Please design the piece that closes the top of a robot cabinet's rounded front end. Origin is the arm's vertical axis, z = 0 the top edge of the wall below.

That wall is 5052 sheet, 2.28 mm thick. Its outer face runs along y = ±110 to x = 60 (corner radius 12.28), in to y = ±52 (hollow radius 2.5), then out to x = 84 (corner radius 4.78). The piece joins this wall for good, without a visible step. Behind it, the neighbouring cover ends at x = -6.4. A fixed seal ring, 148 mm across, stands on the axis, on a deck of bare aluminium whose top face, at z = 0, also reaches under both sides of the piece. Ring and neighbouring cover both have their top face at z = 2.28.

The front end comes off for service, past both, so it mustn't rub on them. It carries only handling loads, in clean indoor air that must stay free of paint flakes. We need 200 a year.

A flat plate does this job, laser-cut from the same 2.28 mm 5052 sheet as the wall. It then welds to the wall without a change of alloy, and its top comes level with ring and neighbouring cover. The outline repeats the wall's outer face, corner radii included, so the weld can be ground flush all round.

The ring's opening has a radius of 75 mm, which leaves 1 mm round the ring. The rear edge lies at x = -5.6, 0.8 mm from the next cover. Because that edge cuts through the opening, the plate is an open C and can be drawn off forwards past the ring.

The narrowest web, at the hollow corners, is about 5.4 mm. That is slender for handling, but the wall backs it once welded. The plate is tumbled to break its edges and powder-coated after welding, so that the coat also covers the seam. The plate's underside is masked for this: it lies on the deck with no gap, and paint there would rub off as the front end is drawn forwards.

The model, in FreeCAD:

```python
"""Nose top."""

import math
import FreeCAD as App
import Part
from FreeCAD import Vector

SHEET, BEND = 2.28, 2.5         # the sheet's thickness, and the inside radius of its bends
CORNER_X = 60
NOSE_X = 84
SIDE_Y, NOSE_Y, CORNER_BEND = 110, 52, 10
TOP_SEAM_X = -6
SEAM_GAP = 0.8
RING_D = 148

HALF_GAP = SEAM_GAP / 2
# The corners (x, y, outline radius)
NOSE_PATH = [(CORNER_X, -SIDE_Y, CORNER_BEND + SHEET), (CORNER_X, -NOSE_Y, BEND), (NOSE_X, -NOSE_Y, BEND + SHEET),
             (NOSE_X, NOSE_Y, BEND + SHEET), (CORNER_X, NOSE_Y, BEND), (CORNER_X, SIDE_Y, CORNER_BEND + SHEET)]

back_x = TOP_SEAM_X + HALF_GAP
ring_r = RING_D / 2 + 1
ring_y = math.sqrt(ring_r**2 - back_x**2)   # where the ring's opening meets the back edge

sides = Part.makePolygon([Vector(back_x, -ring_y, 0), Vector(back_x, -SIDE_Y, 0),
                          *[Vector(x, y, 0) for x, y, radius in NOSE_PATH],
                          Vector(back_x, SIDE_Y, 0), Vector(back_x, ring_y, 0)])
opening = Part.Arc(Vector(back_x, ring_y, 0), Vector(ring_r, 0, 0), Vector(back_x, -ring_y, 0)).toShape()
top = Part.Face(Part.Wire([*sides.Edges, opening])).extrude(Vector(0, 0, SHEET))

for x, y, radius in NOSE_PATH:
    middle = Vector(x, y, SHEET / 2)
    top = top.makeFillet(radius, [e for e in top.Edges if e.CenterOfMass.distanceToPoint(middle) < 0.001])

result = top
Part.show(result)
```
